- Hangs a small worm gearmotor under a shelf, to drive a sliding door. Two per robot, 6,000 a year.
- Datum: the output axis, along x; x = 0 is the motor's mounting face, with the motor on the +x side; z up (mm).
- Motor: 385 g, four M3 threads at y = ±14, z = −26 and 14. A 14 mm collar stands 1.5 proud of its face, and an 8 mm shaft passes right through.
- Shelf: underside at z = 27; two M4 screws come down at x = −15, y = ±12. There is no room for a spanner below.
- Load: 0.6 N m about the output axis, both ways. The shaft has its own bearings.

The shaft's bearings take the belt forces, so this bracket only holds the motor's weight and stops it from turning. A 2 mm steel angle with one bend is enough, laser cut and zinc plated.

The upright plate is 42 mm wide and covers the motor's four screws. A 16 mm hole clears the 14 mm collar by 1 mm all round, and the screw holes' 0.2 mm of play each way lets the motor settle on the shaft.

The foot turns away from the motor, and the screw ends come down into free air beside it. Its top lies at z = 27. The two M4 clinch nuts in it mean that the fitter works only from above.

The torque reaches the shelf as a pair of forces at screws 24 mm apart: 0.6 / 0.024 = 25 N each, which is very little for M4.

The part in build123d (millimetres):

```python
"""Motor bracket."""

import math
from build123d import *

CLEAR = {3: 3.4, 4: 4.5, 5: 5.5, 6: 6.6, 8: 9, 10: 11}  # clearance holes, ISO 273
CLINCH_HOLE = {3: 4.2, 4: 5.4}
SHEET_T = 2
SHELF_Z = 595
SHELF_UNDER = SHELF_Z - SHEET_T
SHAFT_Z = 566
MOTOR_SCREWS = [(y, z) for y in (-14, 14) for z in (-26, 14)]
MOTOR_FOOT = [(-15, -12), (-15, 12)]
X = Vector(1, 0, 0)
Z = Vector(0, 0, 1)
CUT, KEEP = Mode.SUBTRACT, Mode.INTERSECT
FAR = 600


def slope(degrees):
    return math.tan(math.radians(degrees))


def level(points, z):
    return [(x, y, z) for x, y in points]


def box(xs=(-FAR, FAR), ys=(-FAR, FAR), zs=(-FAR, 2 * FAR)):
    return Solid.make_box(*(abs(b - a) for a, b in (xs, ys, zs)), Plane((min(xs), min(ys), min(zs))))


def block(xs=(-FAR, FAR), ys=(-FAR, FAR), zs=(-FAR, 2 * FAR), mode=Mode.ADD):
    add(box(xs, ys, zs), mode=mode)


def pin(point, way, d, length, draft=0):
    """d across at point; it widens by draft along way."""
    plane = Plane(origin=point, z_dir=way)
    return Solid.make_cone(d / 2, d / 2 + length * slope(draft), length, plane) if draft else Solid.make_cylinder(d / 2, length, plane)


def bore(points, way, d, length, draft=0):
    add([pin(point, way, d, length, draft) for point in points], mode=CUT)


def pad(plane, centre, size, radius):
    """A rectangle with round corners, or a slot if the radius is half its height."""
    with BuildSketch(plane) as sketch, Locations(centre):
        if 2 * radius < min(size):
            RectangleRounded(*size, radius)
        else:
            SlotOverall(max(size), min(size), rotation=90 * (size[1] > size[0]))
    return sketch.sketch


def swept(sketch, way, length, draft=0):
    """It narrows by draft along way."""
    with BuildPart() as part:
        extrude(sketch, length, dir=way, taper=draft)
    return part.part


def flange(root, out, up, width, height, t, r, corner=3, angle=90):
    """Bends sheet. root: the middle of the edge where the flat ends, on its face toward up; height is taken from that face, as at 90 degrees."""
    root, side = Vector(root), out.cross(up)
    line = Axis(root + up * r, side)
    section = Face(Wire.make_polygon([root + side * (s * width / 2) - up * depth for s, depth in ((-1, 0), (1, 0), (1, t), (-1, t))]))
    add(Solid.revolve(section, angle, line))
    if height > r:
        with BuildSketch(Plane(root + out * r, side, side.cross(up))) as leg:
            with Locations((0, (height + r) / 2)):
                Rectangle(width, height - r)
            if corner:
                fillet(leg.vertices().group_by(Axis.Y)[-1], corner)
        add(swept(leg.sketch, out, t).rotate(line, angle - 90))


t, top = SHEET_T, SHELF_UNDER - SHAFT_Z
with BuildPart() as bracket:
    extrude(pad(Plane.YZ, (0, 0), (42, 66), 3), -t)
    block(zs=(-FAR, top - 2 * t), mode=KEEP)
    flange((-t, 0, top - 2 * t), Z, -X, 42, 21, t, t)
    bore([(0, 0, 0)], -X, 16, t)
    bore([(0, y, z) for y, z in MOTOR_SCREWS], -X, CLEAR[3], t)
    bore(level(MOTOR_FOOT, top), -Z, CLINCH_HOLE[4], t)

result = bracket.part
```
